In a two-finger gripper one servo moves both fingers. It turns one toothed crank, and that crank must drive this one, which swings the second finger the opposite way.

Interfaces, from this crank's own pivot:
- Pivot: a brass journal, 4.95 mm, with 2.2 mm between its shoulders
- Mating teeth: module 1.5, 20°, 17 to the full circle, 2 mm thick, on an axis 25.5 mm away
- Finger joint: a brass journal of 4.47 mm at 32 mm radius, with 3.2 mm between its shoulders
- Travel: 90°. With the jaws shut, the arm stands square to the line between the two pivots; fully open, it points directly away from the other pivot.

The servo stalls at 0.6 N m. Half of that passes through this crank when both fingers grip, and all of it when this finger alone is blocked. Play at the finger must stay small. Use is indoors, in short strokes, with no regular greasing. Make 1,000 a year.

Only a quarter turn is used, so a full gear would be wasted. The crank is a toothed sector and an arm in one flat piece of 2 mm aluminium 5052-H32. The blank is laser cut, then the teeth are milled, since the flanks need a truer form than the laser leaves. The crank is then anodised, like the other one, and the teeth are greased once, at assembly: bare aluminium would gall on aluminium.

Seven tooth gaps run from 74° to 201° from the arm. The mesh moves between 90° and 180°, so teeth remain engaged at both ends. The gaps are offset by a quarter pitch to meet the other crank's teeth, and each tooth is thinned by 0.1 mm to keep them from binding. The other crank's teeth are thinned alike, so the finger has 0.2 × 32 / 12.75 = 0.5 mm of play until the grip presses the flanks together. This is its largest play.

At stall, with this finger alone blocked, the tooth force is 0.6 / 0.01275 = 47 N. With a form factor of 0.3 that makes 47 / (2 × 1.5 × 0.3) = 52 MPa at the root, which is full round. The arm is 8 mm wide: 600 / 21.3 = 28 MPa. The sheet yields at about 190 MPa, so both hold.

The finger's eye is reamed to 4.5 mm for 0.03 mm of play. The pivot bore is reamed too, to 5 mm, for 0.05 mm of play: as the laser leaves it, it could be too tight for the journal.

CAD program (OpenSCAD, mm):

```openscad
// Driven crank.

$fn = 96;

T = 2;
MODULE = 1.5;
TEETH = 17;
BACKLASH = 0.1;
SECTOR = 7;  // tooth gaps
TOOTH_OFFSET = 0.25;  // of a pitch
CRANK_Y = MODULE * TEETH / 2;
CRANK_L = 32;
CRANK_W = 8;
CRANK_BORE = 5;
LINK_EYE = 4.5;  // reamed

function polar(radius, angle) = radius * [cos(angle), sin(angle)];

// Points of the arc from a through b to c, for arcs of less than half a turn.
function arc(a, b, c, steps = 12) =
    let (
        d = 2 * (a.x * (b.y - c.y) + b.x * (c.y - a.y) + c.x * (a.y - b.y)),
        centre = [
            (a * a) * (b.y - c.y) + (b * b) * (c.y - a.y) + (c * c) * (a.y - b.y),
            (a * a) * (c.x - b.x) + (b * b) * (a.x - c.x) + (c * c) * (b.x - a.x)
        ] / d,
        start = atan2(a.y - centre.y, a.x - centre.x),
        turn = atan2(c.y - centre.y, c.x - centre.x) - start,
        sweep = turn > 180 ? turn - 360 : turn < -180 ? turn + 360 : turn
    )
    [for (i = [0:steps]) centre + polar(norm(a - centre), start + sweep * i / steps)];

// One gap of the 20 degree involute teeth, on +x, with a full round root.
module tooth_gap() {
    pressure = 20;
    base = CRANK_Y * cos(pressure);
    tip = CRANK_Y + MODULE + 0.1;

    function flank(r) =
        let (roll = acos(base / r))
        polar(r, 90 / TEETH + pressure - roll
            + (BACKLASH / CRANK_Y / 2 + tan(roll) - tan(pressure)) * 180 / PI);

    points = arc(flank(base), flank(CRANK_Y), flank(tip));
    last = len(points) - 1;
    root = points[0];

    polygon(concat(
        [for (i = [last:-1:0]) points[i]],
        [for (a = [95:5:265]) [root.x, 0] + polar(root.y, a)],
        [for (p = points) [p.x, -p.y]],
        [[tip + 1, -points[last].y], [tip + 1, points[last].y]]
    ));
}

// Where a crank's tooth gaps lie, from its arm; the two cranks differ by half a tooth.
function gap_angles(offset) =
    [for (k = [0:SECTOR - 1]) 90 + (k - 1 + offset) * 360 / TEETH];

module crank_blank(offset) {
    angles = gap_angles(offset);
    first = angles[0];
    last = angles[SECTOR - 1];
    hub = CRANK_Y - 1.2 * MODULE;

    difference() {
        union() {
            intersection() {
                circle(CRANK_Y + MODULE);
                polygon(concat(
                    [[0, 0]],
                    [for (k = [0:3]) polar(30, first + (last - first) * k / 3)]
                ));
            }
            circle(hub - 0.1);
            hull()
                for (x = [0, CRANK_L])
                    translate([x, 0])
                        circle(d = CRANK_W);
        }
        translate([CRANK_L, 0])
            circle(d = LINK_EYE);
    }
}

linear_extrude(T)
    difference() {
        crank_blank(TOOTH_OFFSET);
        for (a = gap_angles(TOOTH_OFFSET))
            rotate(a)
                tooth_gap();
        circle(d = CRANK_BORE);
    }
```
